- The lower of two plates that clamp the roots of a quadcopter's two arms, each 4 mm thick. It also carries the nose housing.
- Datum: aircraft centre line, midway between the rotor rows; y to the rear, in mm.
- Arm bolts: 9.96 mm sleeves at (±20, -25.5), with 13 mm flanges bearing from below.
- Locating dowels: 2.5 mm at (±7.5, -25.5).
- Arm roots: 14 mm wide in y, centred on the bolts.
- Nose: rests on top from y = -77.5 back to two M2 screws at (±10, -47). Its foot is 25.6 mm wide, and 26.4 mm at the screws.
- A key must reach screw heads of 3.5 mm above the plate at (±10, -35.5) and (±10, -15.5).
- Load: each arm brings 18.8 N of lift, a rolling moment of 1.15 N m and, as the bolts sit ahead of the middle of the rotors, a pitching moment of 18.8 × 0.0255 = 0.48 N m at its bolt.
- Lightness matters. 2,000 a year.

On the centre line, between the two arms, the moment grows to at most 1.15 + 18.8 × 0.02 = 1.53 N m. With an upper plate of the same thickness, the pair works 5.5 mm apart, so this becomes 1,530 / 5.5 = 278 N of tension here. At 1.5 mm thick, the 14 mm strip under the roots alone sees 278 / 21 = 13 MPa. The pitching moments of the two arms are equal, so they do not twist the plate on this line; across a 14 mm root each is a push of only 480 / 14 = 34 N at the edge. Aluminium 7075-T6 has ample reserve for crashes. Milling suits a flat plate with accurate holes.

The sleeve holes are 10.05 mm and the dowel holes 2.55 mm: slip fits that still hold the arms square. Ears reach out to x = 28.6, which supports the whole 13 mm flange and leaves 3.6 mm outside the hole. Four 5 mm holes let the key through to the board screws.

Ahead of the arms the plate narrows to about the nose's width and runs to y = -79.5 with a rounded front, so the nose is supported along its length. Two windows there save weight and leave a 3.2 mm rib between them.

CAD program (build123d, mm):

```python
"""Bottom plate."""

from build123d import *

STACK_Y = -25.5  # middle of the front boards, and line of the arm bolts
BOARD_PITCH = 20  # 20 x 20 board standard
BOLT = (20, STACK_Y)
FRONT_POST = (10, -47)
M2_CLEAR = 2.2
PLATE_T = 1.5
DOWEL = (7.5, STACK_Y)
DOWEL_HOLE = 2.55
BOLT_HOLE = 10.05
KEY_HOLE = 5
EAR = [(28.6, STACK_Y - 7.6, 7.2), (28.6, STACK_Y + 7.6, 7.2)]
BOTTOM_EDGE = [(12.6, -79.5, 12), (13.6, -35, 8), *EAR, (13.8, -16.6, 1.5), (13, -11.4, 3)]
BOTTOM_WINDOWS = [[(1.6, -74, 1.5), (8, -71, 2), (8, -59, 2), (1.6, -59, 1.5)]]


def both_sides(points):
    return [*points, *((-x, *rest) for x, *rest in reversed(points))]


def square(y):
    return [(i * BOARD_PITCH / 2, y + j * BOARD_PITCH / 2) for j in (-1, 1) for i in (1, -1)]


def outline(corners, plane=Plane.XY):
    """A closed outline through corners (x, y) or (x, y, radius)."""
    with BuildSketch(plane) as sketch:
        Polygon(*[c[:2] for c in corners], align=None)
        for x, y, r in (c for c in corners if len(c) > 2 and c[2]):
            fillet(sketch.vertices().sort_by_distance((x, y, 0))[0], r)
    return sketch.sketch


with BuildPart() as plate:
    extrude(outline(both_sides(BOTTOM_EDGE)), PLATE_T)
    for window in BOTTOM_WINDOWS:
        for side in (1, -1):
            extrude(outline([(side * x, y, r) for x, y, r in window]), PLATE_T, mode=Mode.SUBTRACT)
    with Locations(*both_sides([BOLT])):
        Hole(BOLT_HOLE / 2)
    with Locations(*both_sides([DOWEL])):
        Hole(DOWEL_HOLE / 2)
    with Locations(*square(STACK_Y)):  # a key reaches the board screws through these
        Hole(KEY_HOLE / 2)
    with Locations(*both_sides([FRONT_POST])):
        Hole(M2_CLEAR / 2)

result = plate.part
```
